Near the top of a 30 m mast, a fitter on the ladder reaches through a handhole to hang up the supply cable. This part closes the hole afterwards and keeps the rain out.

Measured from the hole's centre:

- The rim it closes is 179.7 mm across, with an opening of 131.7 mm.
- Four M5 threads lie in the rim on a circle of 163.7 mm, at 45° to the horizontal.
- A foam ring with the rim's outline is glued to the cover. It is 7 mm thick and is squeezed to 5 mm, where steel spacers of 10 mm outside diameter stop it. It then presses back with about 25 kPa.
- The rim has an eye for a 2 mm wire lanyard, 100 mm to one side. The cover must hang on that lanyard whenever it is open.

Bare hands fit it, outdoors. We need 60 a year.

A flat disc is enough here. The foam covers about 11,450 mm², so at 25 kPa it pushes with some 286 N, or 72 N for each screw. I chose 3 mm sheet. Taken as a beam 24 mm wide and 116 mm long, the edge between two screws bows by about 0.13 mm, which is little against the 2 mm of squeeze.

The disc is 179.7 mm across, like the rim, so it backs the whole foam ring. Four holes of 5.5 mm let the M5 screws through and leave the spacers a metal face to bear on.

An ear 20 mm wide stands out at one side, with a 6 mm hole for the lanyard. It lies over the rim's eye and outside the foam, so the wire never crosses the seal.

The cover is laser-cut from S235, which needs no tooling for 60 a year. It is tumbled, because bare hands hold it, and then galvanised.

The model, in build123d:

```python
"""Handhole cover."""

from build123d import *

COLLAR_D = 139.7
COLLAR_T = 4
HANDHOLE_SCREWS = 4
LANYARD_EAR = 20
LANYARD_HOLE = 6
HOLE_M5 = 5.5
LID_T = 3
BOX_RIM = 20
LID_GAUGE = 12
X = Vector(1, 0, 0)
HANDHOLE_SPOTS = [X.rotate(Axis.Z, (k + 0.5) * 360 / HANDHOLE_SCREWS) * (COLLAR_D / 2 + LID_GAUGE) for k in range(HANDHOLE_SCREWS)]
HANDHOLE_EDGE = COLLAR_D / 2 + BOX_RIM


def lanyard_ear(edge):
    """Stands out from a cover's or rim's side, at x = edge."""
    with BuildSketch() as ear:
        with Locations((edge, 0)):
            Rectangle(LANYARD_EAR, LANYARD_EAR)
        with Locations((edge + LANYARD_EAR / 2, 0)):
            Circle(LANYARD_EAR / 2)
            Circle(LANYARD_HOLE / 2, mode=Mode.SUBTRACT)
    return ear.sketch


thickness = LID_T
hole = HOLE_M5
opening = False
ear = True

with BuildPart() as face:
    with BuildSketch():
        Circle(HANDHOLE_EDGE)
        if ear:
            add(lanyard_ear(HANDHOLE_EDGE))
    extrude(amount=thickness)
    if opening:
        Hole(COLLAR_D / 2 - COLLAR_T)
    with Locations(*HANDHOLE_SPOTS):
        Hole(hole / 2)

result = face.part
```
